This is the body of a disposable 1.5 mL laboratory tube with a tethered snap lid. Heights run from the plane where the lid lands, radii from the tube's axis.

- Show 1.5 mL of sample, marked each 0.5 mL. The tip lies 39 to 40.6 mm down.
- Hang in holes of 11.0 to 11.6 mm; the rotor's are 11.0. The lid's hook reaches 1.85 mm down and must clear the deck.
- Seal on the lid's plug: 9.35 mm bead, 3.3 mm down; 9.0 mm tip, 3.9 down.
- Hold the hook's barb: edge at radius 6.7, 1.1 mm down, face rising outward at 20°. Its foot, at radius 7.1, may arrive 0.35 mm further in. Above it the lid is open from radius 5.4 to 7.2, 3 mm wide, and a little wider higher up.
- Opposite, carry the lid's strap: 5.2 x 0.3 mm, from radius 9, top face 0.7 mm down. Tube and lid are one moulding, shot with the lid lying open, so the plastic runs on into the strap without a join.
- Bear 550 N along the axis when spun, 1.9 bar at 100 °C, and 121 °C empty.
- 200 million a year, from tools opening along the axis.

Heat, clarity and a bending strap point to polypropylene, injection moulded in a straight pull.

The wall is 0.9 mm, ending in a 17° cone. At 40 mm long, the 1.5 mL mark sits 1.2 mm below the plug.

The seat is 2.0 mm down, 0.15 mm below the hook. Ten lugs, a heel and two hinge ribs form it, since a solid collar would be thick and slow to cool. They bear on about 18 mm² in the rotor's 11.0 mm bore: 550/18 = 31 MPa, against about 40 for the material.

The sealing band is 9.2 mm where the bead sits, so the bead is squeezed by 0.15 mm. A 10.4 mm chamfer and a slow cone lead the plug in.

The catch's nose is at radius 7.0 and overlaps the barb by 0.3 mm, with a matching 20° underside. Its ramp rises 1 mm into the lid's opening and reaches in to radius 6.2, so it takes even a foot that arrives bent inward.

The marks stand only 0.08 mm proud, bevelled to strip from the cavity.

The model, in build123d:

```python
"""Tube. z = 0 at the tip and runs up; the lid lands at z = 40. The hinge is at +X, the catch at -X."""

import math
from build123d import *

DRAFT, FROSTED_DRAFT = 1.5, 3  # each way from the parting, on polished and on textured steel
EDGE_R = 0.2
LENGTH = 40  # tip to the rim's top
WALL = 0.9
BARREL_D = 10.8  # under the rim
CONE_H, CONE_ANGLE, TIP_R = 19, 17, 2.75
DIMPLE_D, DIMPLE_DEPTH = 1.2, 0.05  # keeps the gate's mark inside the tip
SEAM_Z, SEAM_H, SEAM_RELIEF = 36, 0.2, 0.04
RIM_D, RIM_T = 13, 1
LUG_COUNT, LUG_PITCH = 5, 32  # on each side
LUG_W, LUG_H, LUG_DRAFT, LUG_R, LUG_ROOT_SPAN = 2.2, 1, 6, 0.15, 15
HEEL_SPAN = 40  # a wide lug between the hinge's ribs
BAND_D, BAND_H, BAND_STEP, BAND_DRAFT = 9.2, 6.2, 1, 0.6  # sealing band; its diameter where the bead sits
MOUTH_D, THROAT_D, MOUTH_H, LEAD_H = 10.4, 9.6, 0.7, 2.2  # a chamfer finds the plug, a slow cone squeezes it
CATCH_X, CATCH_BACK, CATCH_W, CATCH_H = 7, -5.6, 2.2, 1  # nose of the rim
CATCH_ANGLE, CATCH_LAND = 25, 0.15
MARKS = {0.5: 54, 1.0: 126, 1.5: 54}  # mL: degrees round the tube
MARK_H, MARK_RELIEF = 0.9, 0.08
PANEL_Z, PANEL_H, PANEL_SPAN, PANEL_RELIEF = 26, 10, 90, 0.04  # frosted, to write on
LID_H = 1.6
PLATE_T = 0.9
BEAD_Z = -3.3
BARB_SLOPE = 20  # holds against pressure, yet slides off under a thumb
HINGE_X, HINGE_W = 9, 5.2
WEB_T = 0.3
BLEND_L = 0.25
BLEND_R = 0.5
ARM_ROOT_X = 6.2
ARM_KNEE_X, ARM_DROP, ARM_RIB_T = 8.1, 0.2, 0.9


def tan(degrees):
    return math.tan(math.radians(degrees))


TIP_Z = math.sqrt(TIP_R ** 2 - (DIMPLE_D / 2) ** 2)  # centre of the round tip
CONE_R = TIP_R * math.hypot(1, tan(CONE_ANGLE / 2)) + (CONE_H - TIP_Z) * tan(CONE_ANGLE / 2)
RIM_Z = LENGTH - RIM_T
SEAT_Z = RIM_Z - LUG_H
CEILING = LID_H - PLATE_T  # the plate's underside, and half the gap in the folded hinge
PARTING = LENGTH - CEILING  # level with the flat hinge and the open lid's ceiling
NOSE_Z = PARTING - CATCH_LAND  # the catch's lower edge


def skin(z):
    """Outside radius of the cone or barrel at height z."""
    if z < CONE_H:
        return CONE_R - (CONE_H - z) * tan(CONE_ANGLE / 2)
    return CONE_R + (BARREL_D / 2 - CONE_R) * (z - CONE_H) / (RIM_Z - CONE_H)


def band(z):
    """Radius of the sealing band at height z."""
    return BAND_D / 2 + (z - LENGTH - BEAD_Z) * tan(BAND_DRAFT)


def rim(z):
    """Outside radius of the rim and its lugs at height z."""
    return RIM_D / 2 - abs(z - PARTING) * tan(DRAFT)


def level(ml, step=0.01):
    """Height to which so many millilitres fill the tube."""
    z, left = TIP_Z, 1000 * ml - 2 / 3 * math.pi * (TIP_R - WALL) ** 3
    while left > 0:
        r = band(z) if z > LENGTH - BAND_H - BAND_STEP / 2 else skin(z) - WALL
        z, left = z + step, left - math.pi * r * r * step
    return round(z, 1)


def flanks(width, parting, angle, y=0, reach=3):
    """A bar along X that gives a feature its width at the parting, and draft above and below it."""
    wide, narrow = width / 2, width / 2 - reach * tan(angle)
    with BuildPart() as bar:
        with BuildSketch(Plane.YZ):
            with Locations((y, parting)):
                Polygon((wide, 0), (narrow, reach), (-narrow, reach), (-wide, 0), (-narrow, -reach), (narrow, -reach), align=None)
        extrude(amount=RIM_D, both=True)
    return bar.part


def seat(span):
    """A sector of the collar, about +X, whose underside runs into the barrel with a radius."""
    with BuildPart() as sector:
        with BuildSketch(Plane.XZ.rotated((0, 0, -span / 2))):
            with BuildLine():
                inside = skin(SEAT_Z) - LUG_R / 4
                root = RadiusArc((inside, SEAT_Z - 1.5 * LUG_R), (skin(SEAT_Z) + LUG_R, SEAT_Z), 2 * LUG_R)
                Polyline(root @ 1, (ARM_ROOT_X, SEAT_Z), (ARM_ROOT_X + LUG_H * tan(DRAFT), RIM_Z), (inside, RIM_Z), root @ 0)
            make_face()
        revolve(axis=Axis.Z, revolution_arc=span)
    return sector.part


lead_z, band_z = LENGTH - LEAD_H, LENGTH - BAND_H
with BuildPart() as tube:
    with BuildSketch(Plane.XZ) as section:
        with BuildLine():
            start = math.degrees(math.acos(DIMPLE_D / 2 / TIP_R))
            outer = CenterArc((0, TIP_Z), TIP_R, -start, start - CONE_ANGLE / 2)
            inner = CenterArc((0, TIP_Z), TIP_R - WALL, -90, 90 - CONE_ANGLE / 2)
            Polyline(outer @ 1, (CONE_R, CONE_H), (BARREL_D / 2, RIM_Z), *((rim(z), z) for z in (RIM_Z, PARTING, LENGTH)),
                     (MOUTH_D / 2, LENGTH), (THROAT_D / 2, LENGTH - MOUTH_H), (band(lead_z), lead_z), (band(band_z), band_z),
                     (skin(band_z - BAND_STEP) - WALL, band_z - BAND_STEP), (CONE_R - WALL, CONE_H), inner @ 1)
            Polyline(inner @ 0, (0, DIMPLE_DEPTH), (DIMPLE_D / 2 - DIMPLE_DEPTH, DIMPLE_DEPTH), outer @ 0)
        make_face()
        under_rim, _, on_top = section.vertices().group_by(Axis.Y)[-3:]
        fillet([under_rim.sort_by(Axis.X)[0], *on_top], EDGE_R)
    revolve(axis=Axis.Z)

    # Lugs, flush with the rim and rounded at the root: the tube hangs on them in a rack or rotor
    with BuildPart(mode=Mode.PRIVATE) as lug:
        with BuildSketch(Plane.XY.offset(RIM_Z)):
            with Locations((THROAT_D / 2, 0)):
                Rectangle(LUG_W, LUG_W, align=(Align.MIN, Align.CENTER))
        extrude(amount=-LUG_H, taper=LUG_DRAFT)
        fillet(lug.edges().group_by(Axis.Z)[0], LUG_R)
        with Locations((0, 0, SEAT_Z + LUG_H / 2)):
            Cone(rim(SEAT_Z), rim(RIM_Z), LUG_H, mode=Mode.INTERSECT)
        add(seat(LUG_ROOT_SPAN))
    for side in (90, 270):
        with PolarLocations(0, LUG_COUNT, side - LUG_PITCH * (LUG_COUNT // 2), LUG_PITCH * LUG_COUNT):
            add(lug.part)
    add(seat(HEEL_SPAN))

    # Catch: its ramp rises into the lid's window, and takes the hook even when a thumb bends the tab down
    with BuildPart():
        with BuildSketch(Plane.XZ):
            top, nose_x = LENGTH + CATCH_H, CATCH_LAND * tan(FROSTED_DRAFT) - CATCH_X
            Polygon((CATCH_BACK, LENGTH - EDGE_R), (CATCH_BACK - (CATCH_H + EDGE_R) * tan(FROSTED_DRAFT), top),
                    ((top - PARTING) * tan(CATCH_ANGLE) - CATCH_X, top), (-CATCH_X, PARTING), (nose_x, NOSE_Z),
                    (nose_x + (NOSE_Z - RIM_Z) / tan(BARB_SLOPE), RIM_Z), (CATCH_BACK, RIM_Z), align=None)
        extrude(amount=CATCH_W, both=True)
        add(flanks(CATCH_W, PARTING, DRAFT), mode=Mode.INTERSECT)

    # Hinge arm: a plate that blends into the web, on two ribs
    with BuildPart():
        with BuildSketch(Plane.XZ) as plate:
            Polygon((BARREL_D / 2, RIM_Z), (HINGE_X, PARTING - WEB_T), (HINGE_X, PARTING), (HINGE_X - BLEND_L, PARTING),
                    (ARM_KNEE_X, LENGTH - ARM_DROP), (BARREL_D / 2, LENGTH - ARM_DROP), align=None)
            fillet(plate.vertices().group_by(Axis.X)[-2], BLEND_R)
        extrude(amount=HINGE_W, both=True)
        add(flanks(HINGE_W, PARTING, DRAFT), mode=Mode.INTERSECT)
    for side in (1, -1):
        with BuildPart():
            with BuildSketch(Plane.XZ):
                Polygon((THROAT_D / 2, RIM_Z), (THROAT_D / 2, SEAT_Z), (ARM_ROOT_X, SEAT_Z), (HINGE_X - BLEND_L, RIM_Z), align=None)
            extrude(amount=HINGE_W, both=True)
            add(flanks(ARM_RIB_T, PARTING, DRAFT, side * (HINGE_W - ARM_RIB_T) / 2), mode=Mode.INTERSECT)

    # Graduations in front, writing panel behind and a fine seam, bevelled so that they strip from the cavity
    pads = [(level(ml), MARK_H, MARK_RELIEF, span, 270) for ml, span in MARKS.items()]
    pads += [(PANEL_Z, PANEL_H, PANEL_RELIEF, PANEL_SPAN, 90), (SEAM_Z, SEAM_H, SEAM_RELIEF, 360, 180)]
    for z, height, relief, span, side in pads:
        low, high = z - height / 2, z + height / 2
        with BuildSketch(Plane.XZ.rotated((0, 0, side - span / 2))):
            Polygon((skin(low) - relief, low - relief), (skin(low) + relief, low + relief),
                    (skin(high) + relief, high - relief), (skin(high) - relief, high + relief), align=None)
        revolve(axis=Axis.Z, revolution_arc=span)

result = tube.part
```
